- Body of a robot's two-finger gripper. Datum: the wrist flange's face, z outward, x the way the fingers open, y along their pins, mm.
- Flange ISO 9409-1-50-4-M6: pilot 31.5, four M6 on radius 25 at 45°, 6 mm dowel at x = 25, standing 4 out.
- Finger links turn on 6 mm pins along y, at x ±30, z 40 and x ±10, z 68. The stack of links is 47.4 wide.
- Motor behind the flange's face, front at z = −4: pilot 13, four M3 on radius 11. Its screw runs on a thrust bearing 26 across.
- Screw thrust, up to 2.5 kN, comes back through the pins at x ±10.
- Camera on the +y side: M3 at x ±15.5, z 51; its 1.2 mm lead comes through the flange at y = 16.5 and enters the camera's back at z 27.
- Payload 5 kg, 271 from the datum. Rain.
- 60 a year.

Finger pins, motor and flange must line up, so one block of 6061-T6 holds them all. It is milled to a U: a floor 8 mm thick and two cheeks of 6 mm, 48 mm apart, which leaves the links 0.3 mm on each side.

The pin holes are reamed through both cheeks before the slot is cut, so each pair stays in line. The screw's thrust spreads over four bearing faces of 6 × 6 mm: 2,500 / 144 = 17 MPa.

A spigot 4 mm high centres the palm in the flange and meets the motor's face. In the floor, a recess 1 mm deep centres the thrust bearing, and the motor's screw heads are sunk 5 mm.

The dowel's hole is blind, so the pin cannot work through. Two 5 mm holes, in floor and cheek, pass the camera's lead. The cheeks narrow from 80 to 38 mm at the end.

CAD program (build123d, mm):

```python
"""Palm. x and y are the brief's; z = 0 lies 95 mm behind the flange's face, which is at TOOL.face."""

from math import cos, radians, sin
from types import SimpleNamespace as Sizes
from build123d import *

FIT = 0.06  # play of a spigot or journal, taken off the shaft
EDGE = 0.5  # play of the motor's screw heads in their counterbores, on the diameter
DOWEL_PLAY, DOWEL_END_PLAY = 0.05, 0.3  # of the hole that slips over a dowel; its floor keeps the dowel in
CLEAR = {3: 3.4, 4: 4.5, 5: 5.5, 6: 6.6, 8: 9}  # ISO 273 clearance holes
CAP_HEAD = {3: 5.5, 4: 7, 5: 8.5, 6: 10, 8: 13}  # ISO 4762
SPIGOT_H = 4
TOOL = Sizes(d=62, t=8, face=95, bolt_r=25, pilot=31.5, pin=(6, 10), pin_deep=6)  # ISO 9409-1-50-4-M6
GRIP_MOTOR = Sizes(d=30, length=68, pilot=13, screw=3, bolt_r=11, shaft=6, shaft_l=18, key=2)
EYE = Sizes(width=22, height=22, back=122, front=156, lens_d=16, lens_l=10, ear_t=3, bolt_x=15.5, bolt_z=146, lead_z=113, socket=(3.6, 4))
EYE_GROOVE, EYE_LEAD_HOLE = (3, 17.3, 45), 5  # for the camera's lead: width, reach from the axis and start of the flange's groove, and diameter of the palm's holes
PALM_W, PALM_H, PALM_WALL, CHEEK_T, PALM_END, PALM_END_W = 80, 60, 8, 6, 172, 38
CRANK_AT = (30, 135)
IDLER_AT = (10, 163)
PIN_D = 6
BACK_BEARING = (12, 26, 9)
BACK_SINK = 1
GRIP_SCREW_SINK = 5
UP = (Align.CENTER, Align.CENTER, Align.MIN)
DOWN = (Align.CENTER, Align.CENTER, Align.MAX)
FLIP = Rot(180, 0, 0)


def polar(r, angle):
    return r * cos(radians(angle)), r * sin(radians(angle))


def ring_of(r, angles):
    """Places on a bolt circle: a count, evenly spaced, or the angles themselves."""
    angles = [360 * i / angles for i in range(angles)] if isinstance(angles, int) else angles
    return [Pos(*polar(r, a)) for a in angles]


def square_of(r):
    return ring_of(r, range(45, 360, 90))


def drill(places, d, depth):
    """Holes from each place down its -z; a tapped one is drawn at its thread's size."""
    with Locations(*places):
        Cylinder(d / 2, depth, align=DOWN, mode=Mode.SUBTRACT)


def counterbore(places, thread, depth, sink, play=1):
    drill(places, CLEAR[thread], depth)
    drill(places, CAP_HEAD[thread] + play, sink)


def on(face, places):
    return [face * p for p in places]


def up_at(z):
    return Pos(0, 0, z)


def down_at(z):
    return Pos(0, 0, z) * FLIP


PALM_FLOOR = TOOL.face + PALM_WALL


def pin_place(at, side=1, y=0):
    """A pin's place, with z along the pin and x along the hand."""
    return Plane((side * at[0], y, at[1]), x_dir=(0, 0, 1), z_dir=(0, 1, 0)).location


EYE_BOLTS = [pin_place((EYE.bolt_x, EYE.bolt_z), side, PALM_H / 2) for side in (1, -1)]
EYE_LEAD_PLACE = pin_place((0, EYE.lead_z), 1, PALM_H / 2)

m = GRIP_MOTOR
with BuildPart() as palm:
    with BuildSketch(Plane.XZ) as cheek:
        half = [(PALM_W / 2, TOOL.face), (PALM_W / 2, CRANK_AT[1] + 8), (PALM_END_W / 2, PALM_END)]
        Polygon(*half, *[(-x, z) for x, z in half[::-1]], align=None)
        fillet(cheek.vertices().filter_by_position(Axis.Y, CRANK_AT[1], PALM_END), 6)
    extrude(amount=PALM_H / 2, both=True)
    with Locations(up_at(PALM_FLOOR)):
        Box(PALM_W, PALM_H - 2 * CHEEK_T, PALM_END, align=UP, mode=Mode.SUBTRACT)
    with Locations(up_at(TOOL.face)):
        Cylinder((TOOL.pilot - FIT) / 2, SPIGOT_H, align=DOWN)
    floor = up_at(PALM_FLOOR)
    drill([floor], m.pilot, PALM_WALL + SPIGOT_H)
    drill([floor], BACK_BEARING[1] + 0.2, BACK_SINK)
    counterbore(on(floor, square_of(m.bolt_r)), m.screw, PALM_WALL + SPIGOT_H, GRIP_SCREW_SINK, EDGE)
    drill([floor * Pos(0, EYE_GROOVE[1])], EYE_LEAD_HOLE, PALM_WALL + SPIGOT_H)
    drill([EYE_LEAD_PLACE], EYE_LEAD_HOLE, CHEEK_T)
    drill(EYE_BOLTS, 3, CHEEK_T)
    drill(on(floor, square_of(TOOL.bolt_r)), CLEAR[6], PALM_WALL)
    drill([Pos(TOOL.bolt_r, 0) * down_at(TOOL.face)], TOOL.pin[0] + DOWEL_PLAY, TOOL.pin[1] - TOOL.pin_deep + DOWEL_END_PLAY)
    drill([pin_place(at, side, PALM_H / 2) for at in (CRANK_AT, IDLER_AT) for side in (1, -1)], PIN_D, PALM_H)

result = palm.part
```
